When shelf positions are taught to a stocker crane, its load fork is gauged from fixed faces on its flanks. Please design that gauging target; each fork has one on either side.

The fork is painted steel. At the target's place its flank is flat and 40 mm high, and the steel behind is about 50 mm thick. The target's axis lies at half height, 20 mm above the fork's underside and 175 mm ahead of the wrists' line. On this axis the fork is drilled 6.8 mm right through, and tapped M8 over the first 14 mm from the flank.

The fork is 296 mm wide and must enter openings of 350 mm, which leaves 27 mm a side for anything that stands out.

The machine repeats within 0.5 mm, so the face must sit square and must not work loose or change with cleaning. It is wiped with alcohol, at 20 to 25 °C, and carries no load apart from the touch of a gauge. The yearly need is 48.

A gauging face should be bare metal, since paint would add an uneven layer. I turn the target from stainless steel 303, which machines easily and stands the alcohol, then thread it, mill the hexagon and passivate it.

The head is a hexagon of 32 mm across flats, so an ordinary spanner tightens it. With its corners turned down it measures 36.5 mm, which still fits the 40 mm flank in any position. It is 10 mm high and leaves 17 mm to the side of the opening. The chamfer at the front leaves a round flat of about 31 mm to gauge from.

An M8 thread holds it, within the first 12 mm under the head. It is set with a clean-room thread locker, so that it does not work loose. Directly under the head the thread is relieved over 2.65 mm, so that the head seats flat on the flank and not on a thread run-out. Paint under the head would be as uneven as on its face, so I ask the fork's designer to have a circle of 38 mm diameter round the hole masked on each flank before the fork is painted. It reaches 0.75 mm beyond the head's corners and stays 1 mm inside the flank's edges. The steel left bare beside the hexagon is touched up once the target is tight. A plain stem of 6 mm diameter continues for another 40 mm into the fork. Its end stands about 1 mm out of the fork's inner side.

The part in FreeCAD (millimetres):

```python
"""Large target."""

import math
import FreeCAD as App
import Part
from FreeCAD import Vector

C05 = 0.5


def polar(radius, angle):
    return radius * math.cos(math.radians(angle)), radius * math.sin(math.radians(angle))


def hexagon(flats):
    return [polar(flats / math.sqrt(3), 60 * k) for k in range(6)]


TARGET = (32, 10, 52)  # across flats, height, length under the head
TARGET_THREAD, TARGET_STUD, TARGET_STEM, TARGET_RELIEF = 8, 12, 6, 2.65  # M8, relief to DIN 76


def face(points):
    return Part.Face(Part.makePolygon(points + points[:1]))


def turned(profile):
    """A body turned about z from corners (radius, z)."""
    # Drawn in the YZ plane, so that the seam falls on a flat of the hexagon
    return face([Vector(0, r, z) for r, z in profile]).revolve(Vector(0, 0, 0), Vector(0, 0, 1), 360)


def make_target():
    """A datum face, by which the fork is gauged when the shelves are taught.
    The origin lies on the fork's flank, on the target's axis; +z points out of the fork."""
    flats, height, length = TARGET
    stem, screw, corner = TARGET_STEM / 2, TARGET_THREAD / 2, 0.57 * flats
    body = turned([
        (0, -length),
        (stem - C05, -length),
        (stem, C05 - length),
        (stem, -TARGET_STUD),
        (screw, 1 - TARGET_STUD),
        (screw, -TARGET_RELIEF),
        (stem, -TARGET_RELIEF),
        (stem, 0),
        (corner, 0),
        (corner, height - 1.5),
        (0.48 * flats, height),
        (0, height),
    ])
    prism = face([Vector(x, y, -length) for x, y in hexagon(flats)]).extrude(Vector(0, 0, length + height))
    return body.common(prism)


result = make_target()
Part.show(result)
```
